A service hatch closes flush in a vehicle's 2 mm steel side wall. It needs something behind it to rest on and be screwed to.

Origin is the hatch's centre, y up. The wall opening is 434 × 184 mm with 11 mm corners. The hatch is 432 × 182 mm, 2 mm thick and 1.2 kg, and hinges along its lower edge. The hinge leaves lie behind the sheet and reach up to about y −80. Countersunk M3 screws pass through the hatch at (±152, 84), (±209, 52) and (±209, −47).

A battery slides out through the opening. It is 392 mm wide over its ears, with its underside at y −83 and its top at y 47. The hatch is opened at every battery change, so the threads see regular use. Each vehicle has two hatches: 200 frames a year.

The frame is a flat piece of 3 mm DC01, laser cut, tapped M3 and welded behind the wall. At 3 mm, each screw has six turns of thread, which the 2 mm wall couldn't give.

It is an upside-down U. A bar along the bottom, as wide as the others, would reach up to y −76: 7 mm above the battery's underside and into the hinge leaves. The legs therefore end at y −71, and the hinges hold that edge of the hatch.

The band is 27 mm wide. It laps 11 mm over the wall, for the weld, and 15 mm behind the hatch, as its seat. The screws sit 8 mm from the inner edge. Between the legs there is 402 mm, so the battery passes with 5 mm on each side. It is painted white together with the wall.

The part in build123d (millimetres):

```python
"""Hatch frame."""

from functools import cache
from build123d import *

HATCH_L = 432
HATCH_H = 182
DOOR_R = 10
HATCH_SCREWS = [(s * x, y) for s in (-1, 1) for x, y in ((152, 84), (209, 52), (209, -47))]
JAMB_T, JAMB_IN, JAMB_OUT = 3, 15, 12  # the frame's thickness, and its reach inside and outside the hatch's edge


@cache
def make_hatch_frame():
    """Open at the hinge side, so that the battery slides out over the sill."""
    with BuildPart() as p:
        with BuildSketch():
            RectangleRounded(HATCH_L + 2 * JAMB_OUT, HATCH_H + 2 * JAMB_OUT, DOOR_R)
            RectangleRounded(HATCH_L - 2 * JAMB_IN, HATCH_H - 2 * JAMB_IN, 5, mode=Mode.SUBTRACT)
            with Locations((0, -HATCH_H / 2)):
                Rectangle(2 * HATCH_L, 2 * JAMB_IN + 10, mode=Mode.SUBTRACT)
        extrude(amount=JAMB_T)
        with Locations(*HATCH_SCREWS):
            Hole(3 / 2)
    return p.part


result = make_hatch_frame()
```
